When the owner lifts the dust bin out of our robot vacuum, dirt must not fall back through its inlet. Design the closure.

The inlet is an opening in the bin's front wall, 82 mm wide and 12 mm high with rounded corners. Take its centre as datum. The wall's inner face is flat there and nearly upright. Inside, the bin's floor is 11.5 mm below the datum, and about 30 mm is free behind the wall. Above the opening there is at least 15 mm of flat wall.

It has to open by itself as soon as the blower runs, even on a low setting of a few hundred pascals, and shut when it stops. The highest suction is 5,000 Pa. Dust, hair and some damp pass it, and owners rinse the bin. We make 60,000 robots a year, one bin each.

A flap that hangs from its upper edge needs no hinge or spring: suction swings it in, and its own weight and stiffness bring it back. EPDM sheet stays supple and stands rinsing.

It is 86 x 18 mm, so it laps the opening by 2 mm at each side and 3 mm above and below. The upper 3 mm are the strip that is bonded to the wall, and the 15 mm below them swing. The lower edge hangs 9 mm under the datum and clears the bin's floor by 2.5 mm.

Thickness decides when it opens. At 0.5 mm I estimate that about 70 Pa lifts it, well under the lowest setting; this is to be tested. Stiffness grows with the cube of thickness, so 1 mm would need about eight times as much.

It is a plain rectangle with 1.5 mm corners, cut from sheet on a steel-rule die, so tooling costs little.

The part in CadQuery (millimetres):

```python
"""Inlet flap. Flat, as it is cut. It hangs from its glued top edge, on the origin, and keeps the dirt in; about 70 Pa of suction lift it."""

import cadquery as cq

FLAP = (86, 18, 0.5)

flap = (
    cq.Workplane("XY")
    .box(*FLAP, centered=(True, True, False))
    .translate((0, -FLAP[1] / 2, 0))
    .edges("|Z")
    .fillet(1.5)
)

result = flap
```
